The hand of a robot tilts between the cheeks of a fork and turns a tool. This part is its body. Datum: the wrist's centre; x towards the tool, y to the left along the tilt axis.

- Fork: 206 mm between the cheeks, 158 at the hubs round the tilt axis.
- Stubs on both sides: 85 mm pilots, seated at y = ±73. Left, where the stub is a gear wheel that runs in oil: eight M10 screws at radius 34 and four 8 mm dowels at radius 36. Right: six M10 at radius 34.
- Tool reducer: 144 pilot, 188 flange seated at x = 90, eight M8 screws at radius 83.
- Motor: 100 mm square, 70 pilot, four M6 screws on a 120 circle, seated at x = 45 and fitted from behind. Its fixed leads leave through the right stub's 46 mm bore.
- Air arrives at the right stub's seat, 34 below the axis, and leaves through the reducer's flange at radius 83, 225°. Three wires go from the front, at radius 83, 146°, to the same stub. Both angles run from y towards z.
- Zero gauge of the tool's axis: a 6H7 hole, 8 deep, that faces up at x = 135, y = 0, z = 127.
- Tilting torque: 1.2 kNm, 3 at peak.
- One per robot, 1,000 robots a year.

Two cheeks and a drum make up the body. The cheeks stand 106 mm apart inside, so the 100 mm motor slides between them, and each is 20 thick where the stub screws bite. Round pads bring them out to y = ±76, which leaves 3 mm to the fork's hubs. The drum in front is 200 across and carries reducer and motor on one axis.

The left stub's eight screw holes are drilled 22.5 deep and so run right through their cheek. Oil from the gear can creep out along bare threads and across a dry seat, so these screws are set in thread sealant and the stub's seat in flange sealant, afresh whenever the stub comes off.

It is a sand casting in ductile iron: the shape is compact and heavily loaded, and its seats need boring in any case.

The motor's leads can't be unplugged. A 16 mm slot therefore runs from the rear edge of the right cheek to its 46 mm opening, and the leads slide along it as the motor goes in.

Air needs no pipe. A 7 mm hole from the stub's seat meets a slanting one from the front face, with an O-ring recess at each mouth. The wires have a slanting 5 mm way of their own, which starts on a square spot face so that the drill doesn't wander. It passes 1.4 mm from the rear edge of the reducer's bore. A 6.5 mm way would leave 0.6, too thin a wall to keep the grease in, and three thin wires don't need it.

The model, in FreeCAD:

```python
"""Tilt housing."""

import math
import FreeCAD as App
import Part
from FreeCAD import Vector

X, Y, Z = Vector(1, 0, 0), Vector(0, 1, 0), Vector(0, 0, 1)
STOCK = 3  # on cast faces that are machined
SLIP = 0.06
PITCH = {6: 1, 8: 1.25, 10: 1.5}
O_RING_LEAD = 1.5
GAUGE_HOLE = (6, 8)  # H7, for the zero gauge: diameter, depth
FACE_RING_D = 13
FACE_RING_DEPTH = 1.15
MOTOR_WIDTH, MOTOR_CIRCLE, MOTOR_PILOT, MOTOR_SCREW = 100, 120, 70, 6
REDUCER_PILOT, REDUCER_SEAT = 144, 18
TILT_SIDE = 76
TILT_WALL = 74
TILT_PAD_R = 54
TILT_PILOT = 73
TILT_INSIDE = 53
TILT_BORE = 46
STUB_PILOT_D = 85
LEAD_SLOT_W = 16  # in the right cheek: the potted leads of motor 6 slide along it as the motor goes in
TILT_CHEEK = [(-58, -58, 57), (80, -72), (80, 72), (-58, 58, 57)]
MOTOR_6_FACE, TILT_FACE = 45, 90
TILT_DRUM = [(32, MOTOR_6_FACE - STOCK), (74, MOTOR_6_FACE - STOCK), (76, 60), (76, 66), (84, 76), (100, 77, 2), (100, TILT_FACE + STOCK), (69, TILT_FACE + STOCK), (69, 69), (32, 62)]
ZERO_LUG = [(77, 92), (77, 124, 5), (152, 128, 5), (152, 104, 2), (88, 104), (88, 92)]
ZERO_BOSS = (88, 114)
STUB_SCREW_R = 34
NOSE_SCREW_R = 83
AIR_D = 7
AIR_ANGLE = 225
WIRE_WAY_D = 5  # leaves 1.4 of wall at the rear edge of the reducer's bore
WIRE_ANGLE = 146
WIRE_SPOT_D, WIRE_SPOT_DEPTH = 10, 3.5  # a spot face, square to the slanting wire way, starts its drill in the tilt housing
WAYS = {"x": X, "y": Y}


def polar(r, angle):
    return r * math.cos(math.radians(angle)), r * math.sin(math.radians(angle))


def spot(axis, uv, level):
    """The point at that level on an axis; uv are the other two coordinates, in the order x, y, z."""
    u, v = uv[:2]
    return Vector(level, u, v) if axis == "x" else Vector(u, level, v)


def seat(origin, way, raised=0):
    """A placement whose z faces that way and whose x points in towards the middle of the part."""
    origin, way = Vector(origin), Vector(way).normalize()
    inward = way * origin.dot(way) - origin
    if inward.Length < 1e-6:
        inward = Vector(Y if abs(way.x) > 0.9 else X)
    inward.normalize()
    return App.Placement(origin + way * raised, App.Rotation(inward, way.cross(inward), way, "ZXY"))


def seats(axis, level, points, side=1):
    return [seat(spot(axis, p, level), WAYS[axis] * side) for p in points]


def circle_of(r, angles, first=0):
    """Points on a circle: at the given angles, or so many, evenly."""
    angles = [first + 360 * k / angles for k in range(angles)] if isinstance(angles, int) else angles
    return [polar(r, a) for a in angles]


def sketch(corners, place):
    """The face inside an outline, with its corners rounded; place turns its (u, v) into a point."""
    turns = []
    for before, corner, after in zip([corners[-1], *corners], corners, [*corners[1:], corners[0]]):
        p, r = place(corner), corner[2] if len(corner) > 2 else 0
        if r:
            a, b = (place(before) - p).normalize(), (place(after) - p).normalize()
            half = a.getAngle(b) / 2
            back = r / math.tan(half)
            turns.append((p + a * back, p + (a + b).normalize() * (r / math.sin(half) - r), p + b * back))
        else:
            turns.append((p, None, p))
    edges = []
    for turn, following in zip(turns, [*turns[1:], turns[0]]):
        if turn[1] is not None:
            edges.append(Part.Arc(*turn).toShape())
        if (following[0] - turn[2]).Length > 1e-6:
            edges.append(Part.LineSegment(turn[2], following[0]).toShape())
    return Part.Face(Part.Wire(edges))


def prism(axis, outline, start, end):
    """Extrudes an outline along an axis."""
    face = sketch(outline, lambda p: spot(axis, p, min(start, end)))
    return face.extrude(WAYS[axis] * abs(end - start))


def boss(axis, r, start, end):
    return Part.makeCylinder(r, abs(end - start), spot(axis, (0, 0), min(start, end)), WAYS[axis])


def cutter(at, profile):
    """The room that a cut clears, from its profile of (radius, level)."""
    tool = sketch(profile, lambda p: Vector(-p[0], 0, p[1])).revolve(Vector(0, 0, 0), Z, 360)
    tool.Placement = at
    return tool


def bore(at, d, depth=0, lead=0, above=STOCK + 1):
    """With depth 0: a round face."""
    r = d / 2
    mouth = [(r, -lead), (r + lead, 0)] if lead else []
    return cutter(at, [(0, -depth), (r, -depth), *mouth, (r + lead, above), (0, above)])


def drill(at, d, depth, tap_d=0, tap_depth=0):
    r = d / 2
    thread = [(r, -tap_depth), (tap_d / 2, -tap_depth)] if tap_d else []
    return cutter(at, [(0, -depth - r / math.tan(math.radians(59))), (r, -depth), *thread, (max(d, tap_d) / 2, 1), (0, 1)])


def tap(at, size, depth):
    return drill(at, round(size - PITCH[size], 1), depth + 3 * PITCH[size], size, depth)


def tapped(size, length, grip, places):
    return [tap(s, size, length - grip + 2 * PITCH[size]) for s in places]


AIR_IN_WALL, AIR_AT_FACE = Vector(0, -63, -STUB_SCREW_R), spot("x", polar(NOSE_SCREW_R, AIR_ANGLE), TILT_FACE)
AIR_WAY = AIR_AT_FACE - AIR_IN_WALL
WIRE_START, WIRE_END = spot("x", polar(NOSE_SCREW_R, WIRE_ANGLE), TILT_FACE), Vector(16, -63, 4)
WIRE_WAY = WIRE_START - WIRE_END
TILT_RINGS = [(Vector(0, -TILT_PILOT, -STUB_SCREW_R), -Y), (AIR_AT_FACE, X)]  # where the air goes from piece to piece


def tilt_housing_casting():
    parts = []
    for side in (1, -1):
        parts.append(prism("y", TILT_CHEEK, side * TILT_INSIDE, side * TILT_WALL))
        parts.append(boss("y", TILT_PAD_R, side * TILT_WALL, side * (TILT_SIDE + STOCK)))
    y, z = TILT_WALL - 1, 66
    parts.append(prism("x", [(-y, -z, 10), (y, -z, 10), (y, z, 10), (-y, z, 10)], MOTOR_6_FACE - STOCK, 80))
    casting = parts[0].multiFuse(parts[1:]).removeSplitter()
    casting = casting.cut(boss("x", 70, MOTOR_6_FACE, TILT_FACE))
    casting = casting.cut(boss("x", 40, MOTOR_6_FACE - STOCK, TILT_FACE))

    # the drum's seam lies inside the corner of a cheek
    drum = sketch(TILT_DRUM, lambda p: Vector(p[1], 0, p[0])).revolve(Vector(0, 0, 0), X, 360)
    drum = drum.rotated(Vector(0, 0, 0), X, -45)
    casting = casting.fuse(drum).removeSplitter()

    lug = prism("y", ZERO_LUG, -14, 14)
    u, v = ZERO_BOSS
    lug_boss = sketch([(0, 0), (8, 0, 2), (8, 26, 2), (0, 26)], lambda p: Vector(u, p[1], v - p[0]))
    lug_boss = lug_boss.revolve(Vector(u, 0, v), Y, 360)
    casting = casting.fuse(lug).removeSplitter()
    casting = casting.fuse(lug_boss).removeSplitter()

    casting = casting.cut(boss("y", TILT_BORE / 2, -TILT_SIDE - STOCK, -TILT_INSIDE))
    rear = TILT_CHEEK[0][0] - 1
    lead_slot = Part.makeBox(-rear, TILT_SIDE + STOCK - TILT_INSIDE, LEAD_SLOT_W,
                             Vector(rear, -TILT_SIDE - STOCK, -LEAD_SLOT_W / 2))
    return casting.cut(lead_slot).removeSplitter()


# Faces first, then bores, then holes.
motor_seat = seat((MOTOR_6_FACE, 0, 0), -X)
flat = Part.makeBox(STOCK + 1, 2 * TILT_INSIDE - 2, 160, Vector(MOTOR_6_FACE - STOCK - 1, 1 - TILT_INSIDE, -80))

bores = [bore(seat((TILT_FACE, 0, 0), X), 204),
         bore(seat((TILT_FACE, 0, 0), X), REDUCER_PILOT + SLIP, REDUCER_SEAT + 1, 1),
         bore(seat((64, 0, 0), X), MOTOR_PILOT + SLIP, 23),
         bore(seat(WIRE_START, WIRE_WAY, -WIRE_SPOT_DEPTH), WIRE_SPOT_D, above=2 * WIRE_SPOT_DEPTH)]
for side in (1, -1):
    pad = seat((0, side * TILT_SIDE, 0), Y * side)
    bores.append(bore(pad, 2 * TILT_PAD_R + 4))
    bores.append(bore(pad, STUB_PILOT_D + SLIP, TILT_SIDE - TILT_PILOT, 0.5))
# The seats of O-rings
for origin, way in TILT_RINGS:
    bores.append(bore(seat(origin, way, -FACE_RING_DEPTH), FACE_RING_D, above=FACE_RING_DEPTH + 1))

pilot_r = (MOTOR_PILOT + SLIP) / 2
lead = cutter(motor_seat, [(0, -O_RING_LEAD - 1), (pilot_r - 1, -O_RING_LEAD - 1), (pilot_r + O_RING_LEAD, 0), (0, 0)])

WHEEL_5_BOLTS = (10, 70, 55, seats("y", TILT_PILOT, circle_of(STUB_SCREW_R, 8)))  # set in thread sealant: their holes run through the cheek
WHEEL_5_DOWELS = circle_of(STUB_SCREW_R + 2, 4, first=22.5)
STUB_BOLTS = (10, 55, 40, seats("y", -TILT_PILOT, circle_of(STUB_SCREW_R, (-135, -45, 0, 45, 90, 135)), -1))
MOTOR_SCREWS = (MOTOR_SCREW, 20, round(MOTOR_WIDTH / 10), seats("x", MOTOR_6_FACE, circle_of(MOTOR_CIRCLE / 2, 4, first=45), -1))
CASE_BOLTS = (8, 50, 39, seats("x", TILT_FACE, circle_of(NOSE_SCREW_R, 8, first=22.5)))

holes = [drill(seat((135, 0, 127), Z), *GAUGE_HOLE),
         drill(seat(WIRE_START, WIRE_WAY, 1), WIRE_WAY_D, WIRE_WAY.Length + 2),
         *tapped(*WHEEL_5_BOLTS),
         *[drill(s, 8.02, 14) for s in seats("y", TILT_PILOT, WHEEL_5_DOWELS)],
         *tapped(*STUB_BOLTS), *tapped(*MOTOR_SCREWS), *tapped(*CASE_BOLTS),
         drill(seat(*TILT_RINGS[0]), AIR_D, 12),
         drill(seat(AIR_AT_FACE, AIR_WAY, 1), AIR_D, AIR_WAY.Length + 1)]

housing = tilt_housing_casting()
for tool in [flat, *bores, lead, *holes]:
    housing = housing.cut(tool)

result = housing.removeSplitter()
Part.show(result)
```
